- Four of these join two 6 mm aluminium plates in the head of a bench viscometer. The lower plate carries a rotor, the upper one a motor that must stand true to it.
- Datum: rotor axis and top face of the lower plate. The upper plate's underside is 60 mm above it.
- Both plates have reamed 5.00 mm holes at x ±28, y ±24 mm.
- A fine needle stands on the rotor axis. As the upper plate is lowered, the motor's hub reaches the needle 4 mm before the plate is seated. The plate must already be guided by then.
- A 55 mm disc turns between the pillars.
- Load: the 2.3 N motor, its plate and a circuit board, about 1 N on each pillar.
- Dry indoor air. The plates must come apart for repair.
- 6,000 a year.

The pillar has to set both distance and alignment, so each end has a shoulder and a spigot. It is turned from aluminium 6061-T6, which is ample for 1 N.

- **Body:** 8 mm in diameter and 60 mm between shoulders. Each shoulder gives the plate a seat 1.5 mm wide round its hole. The disc passes 5.4 mm away.
- **Spigots:** 4.98 mm in a 5.00 mm hole, so a plate can shift only 0.01 mm either way. A small chamfer leads them in.
- **Spigot length:** 5.5 mm. The upper plate is caught 1.5 mm before the hub reaches the needle, and is past the 0.5 mm chamfer and centred 1 mm before; with a spigot under 4.5 mm, the needle would go in before the plate is centred. The spigot also stays 0.5 mm short of the plate's far face, so a screw and washer clamp the plate and not the spigot's end.
- **Threads:** M3, 13 mm deep in each end. An M3 × 12 screw with a 0.5 mm washer reaches 11 mm in. About 1 mm of wall is left round the thread in the spigot.

CAD program (build123d, mm):

```python
"""Pillar, about its own axis, not the rotor's. Z = 0 is the lower shoulder, on the lower plate's top face."""

from build123d import *

UP = (0, 0, 1)
DOWN = (0, 0, -1)
PITCH = {2: 0.4, 2.5: 0.45, 3: 0.5, 4: 0.7, 5: 0.8, 6: 1, 10: 1.5, 14: 1}
SLIP = 0.02
PILLAR_L = 60
PILLAR_D = 8
PILLAR_TAP = 13
SPIGOT_D, SPIGOT_L = 5, 5.5  # in reamed holes: they centre the motor on the rotor, and guide its plate down before the needle enters the hub


def turned(*outline):
    """Revolves an outline of (diameter, z) points into the part being built."""
    revolve(Face(Wire.make_polygon([(d / 2, 0, z) for d, z in outline])), Axis.Z)


def bore(at, way, d, depth, point=False):
    add(Solid.make_cylinder(d / 2, depth, Plane(at, z_dir=way)), mode=Mode.SUBTRACT)
    if point:
        add(Solid.make_cone(d / 2, 0, 0.3 * d, Plane(Vector(at) + Vector(way) * depth, z_dir=way)), mode=Mode.SUBTRACT)


def tapped(at, way, d, depth):
    """A blind thread, drilled three pitches deeper."""
    bore(at, way, d, depth)
    bore(at, way, d - PITCH[d], depth + 3 * PITCH[d], point=True)


d, low, high = SPIGOT_D - SLIP, -SPIGOT_L, PILLAR_L + SPIGOT_L
with BuildPart() as pillar:
    turned((0, low), (d - 0.6, low), (d, low + 0.5), (d, 0), (PILLAR_D, 0), (PILLAR_D, PILLAR_L), (d, PILLAR_L), (d, high - 0.5), (d - 0.6, high), (0, high))
    tapped((0, 0, low), UP, 3, PILLAR_TAP)
    tapped((0, 0, high), DOWN, 3, PILLAR_TAP)

result = pillar.part
```
